This pinion takes a small motor's torque into the first wheel of a servo: 10.5 mN m at stall, and next to none at the free speed of 14,000 rpm. Everything is measured from the motor's mounting face. The shaft is 1.5 mm across and ends at 4.5 mm, with a knurl 1.59 mm over its crests from 1.4 to 2.8 mm; the motor's bearing boss reaches 1.0 mm. The wheel has 48 teeth of module 0.3 with a shift of -0.4, lies from 3.2 to 4.3 mm and turns 8.85 mm away. A fixed chamber, at least 4.5 mm across, surrounds the pinion and closes at 4.8 mm. The bore is too small for the shop to grind. One goes into each of 50,000 servos a year.

The centre distance asks for 11 teeth. A +0.4 shift lifts their root to 2.79 mm and leaves 0.64 mm of steel round the shaft; one tooth fewer would leave 0.5 mm. The tip diameter is 4.14 mm, inside the chamber.

The knurl would stretch the tooth roots if it were pressed in under them. So the lower 1.5 mm is a plain collar, from 1.4 to 2.9 mm, and the knurl grips only there. The collar is 2.75 mm across, just under the root, so the hob can run out over it.

The teeth take the remaining 1.6 mm, from 2.9 to 4.5 mm, and cover the wheel's face with 0.2 mm or more to spare at each side. The pinion is 3.1 mm long and ends flush with the shaft.

The bore is drilled to 1.5 mm, as the knurl takes up its tolerance. The steel is C45, turned and hobbed; the load at the teeth is only 6.4 N.

The part in FreeCAD (millimetres):

```python
"""Motor pinion. Pressed on, collar first, until it is flush with the shaft's end. z = 0 is the collar's free end, 1.4 mm above the motor's mounting face."""

import FreeCAD as App
import Part
from FreeCAD import Vector
from math import acos, cos, pi, radians, sin, tan

PRESSURE_ANGLE, SHIFT = 20, 0.4
MODULE = 0.3
TEETH = 11
BACKLASH = 0.015  # taken off each tooth's thickness
BREAK = 0.1
MOTOR_PINION_L = 3.1
MOTOR_PINION_BORE = 1.5
COLLAR_D = 2.75
COLLAR_L = 1.5


def polar(r, angle, z):
    return Vector(r * cos(angle), r * sin(angle), z)


def toothed(module, teeth, shift, backlash, z):
    """The outline of an involute gear, with a tooth on +X."""
    pitch_d = module * teeth
    tip = pitch_d / 2 + module * (1 + shift)
    root = pitch_d / 2 - module * (1.25 - shift)
    pressure = radians(PRESSURE_ANGLE)
    base = pitch_d / 2 * cos(pressure)
    thickness = pi / 2 + 2 * shift * tan(pressure) - backlash / module

    def half_angle(r):
        roll = acos(base / r)
        return thickness / teeth + tan(pressure) - pressure - tan(roll) + roll

    foot = max(base, root)
    middle = (foot + tip) / 2
    pitch = 2 * pi / teeth
    edges = []
    for i in range(teeth):
        axis = i * pitch

        def flank(r, side):
            return polar(r, axis + side * half_angle(r), z)

        root_start = polar(root, axis - half_angle(foot), z)
        root_end = polar(root, axis + half_angle(foot), z)
        next_root = polar(root, axis + pitch - half_angle(foot), z)
        edges += [
            Part.LineSegment(root_start, flank(foot, -1)).toShape(),
            Part.Arc(flank(foot, -1), flank(middle, -1), flank(tip, -1)).toShape(),
            Part.Arc(flank(tip, -1), polar(tip, axis, z), flank(tip, 1)).toShape(),
            Part.Arc(flank(tip, 1), flank(middle, 1), flank(foot, 1)).toShape(),
            Part.LineSegment(flank(foot, 1), root_end).toShape(),
            Part.Arc(root_end, polar(root, axis + pitch / 2, z), next_root).toShape(),
        ]
    return Part.Face(Part.Wire(edges))


collar = Part.makeCylinder(COLLAR_D / 2, COLLAR_L)
gear = toothed(MODULE, TEETH, SHIFT, BACKLASH, COLLAR_L).extrude(Vector(0, 0, MOTOR_PINION_L - COLLAR_L))
part = collar.fuse(gear).removeSplitter()
part = part.cut(Part.makeCylinder(MOTOR_PINION_BORE / 2, MOTOR_PINION_L))
part = part.cut(Part.makeCone(MOTOR_PINION_BORE / 2 + BREAK, MOTOR_PINION_BORE / 2, BREAK))

result = part.removeSplitter()
Part.show(result)
```
